This is the top and both ends of a float box on a seabed crawler; separate walls close its two open sides, 178 mm apart over their outer faces. Take the middle of the box, level with the frame's top, as datum. The hood drops over two 25 mm high rails whose outer faces are 295 mm apart, and is held to them by M5 screws 12.5 mm below the datum, at 54 mm to one side and 22 and 56 mm to the other; the rail nearer the crawler's middle has no screw at 22 mm. A cover floor rests on it 200 mm above the datum, fixed with M4 screws 95 mm either way along the box. An inner tray meets each end 180 mm up, at the middle and 66 mm to each side. The cover and its load press down with up to 75 N. It lives in salt water, and eight are needed a year.

With only 75 N to carry, weight decides. One sheet of 5052, 1 mm thick, makes top and ends together and weighs about 0.35 kg; 2 mm would double that for no need. The alloy stands sea water and bends well, and laser cutting with two bends needs no tooling for eight a year.

The ends are 295 mm apart inside, to sit over the rails, and reach 22 mm down them, 3 mm short of their lower edge. That leaves 9.5 mm of sheet below the centres of the 5.5 mm screw holes. Both ends have all three holes, so that either can face the crawler's middle; there the one at 22 mm stays empty. The bends have a 5 mm inside radius. The top has two 5.4 mm holes for clinch nuts, since 1 mm of sheet can't hold an M4 thread, and each end has three 3.3 mm rivet holes for the tray. Edges are broken by 0.2 mm, and the hood is powder coated white.

The model, in build123d:

```python
"""Float hood."""

import math
from build123d import *

def row(count, pitch, middle=0):
    return [middle + (k - (count - 1) / 2) * pitch for k in range(count)]


def both(*values):
    return [side * v for v in values for side in (-1, 1)]


CLEAR = {3: 3.4, 4: 4.5, 5: 5.5, 6: 6.6, 8: 9}
THIN_EDGE_BREAK = 0.2
FRAME_W, FRAME_L = 440, 690
TUBE = 25
RECESS = 100  # between the rails of the front and rear float boxes
BAY_L = (FRAME_L - RECESS) / 2
SLOT = 84
FLOAT_W, FLOAT_H, FLOAT_T, FLOAT_R = (FRAME_W - SLOT) / 2, 200, 1, 5
FLOAT_X = (FRAME_W + SLOT) / 4
FLOAT_LAP = 22
RIVET_HOLE = 3.3
RIVET_Z = 180
END_RIVETS = row(3, 66)
CLINCH_HOLE, CLINCH_Y = 5.4, both(95)
FLOAT_BOLT_X = 77
TAB_X = 170
TAB_BOLTS = both(17)
DOWN = (Align.CENTER, Align.CENTER, Align.MAX)


def face_at(origin, normal):
    return Location(Plane(origin, z_dir=normal))


def drill(places, diameter, depth):
    """Holes that run down from each place."""
    with Locations(*places):
        Cylinder(diameter / 2, depth, align=DOWN, mode=Mode.SUBTRACT)


def channel_section(plane, width, base, leg, thickness, radius):
    """Section of a bent channel: outer width, the height of its outer base, the signed length of its legs."""
    half, lift = width / 2, math.copysign(thickness, leg)
    with BuildSketch(plane) as channel:
        with BuildLine():
            for u, v, r in ((half, base, radius + thickness), (half - thickness, base + lift, radius)):
                FilletPolyline((-u, base + leg), (-u, v), (u, v), (u, base + leg), radius=r)
            for side in (-1, 1):
                Line((side * half, base + leg), (side * (half - thickness), base + leg))
        make_face()
    return channel.sketch


def cut_edges(sheet, thickness):
    """Where the two faces of a bent sheet meet its rim."""
    rim = sheet.faces().filter_by(lambda face: 2 * face.area / face.outer_wire().length < thickness)
    return rim.edges() & (sheet.faces() - rim).edges()


Y = (0, 1, 0)

length = BAY_L + 2 * FLOAT_T
bolts = [x - FLOAT_X for x in (FLOAT_BOLT_X, *[TAB_X + u for u in TAB_BOLTS])]
with BuildPart() as hood:
    extrude(channel_section(Plane.YZ, length, FLOAT_H, -FLOAT_H - FLOAT_LAP, FLOAT_T, FLOAT_R), amount=FLOAT_W / 2, both=True)
    chamfer(cut_edges(hood, FLOAT_T), THIN_EDGE_BREAK)  # brushed on the blank
    drill([face_at((x, length / 2, RIVET_Z), Y) for x in END_RIVETS], RIVET_HOLE, length)
    drill([face_at((x, length / 2, -TUBE / 2), Y) for x in bolts], CLEAR[5], length)
    drill([(0, y, FLOAT_H) for y in CLINCH_Y], CLINCH_HOLE, FLOAT_T)

result = hood.part
```
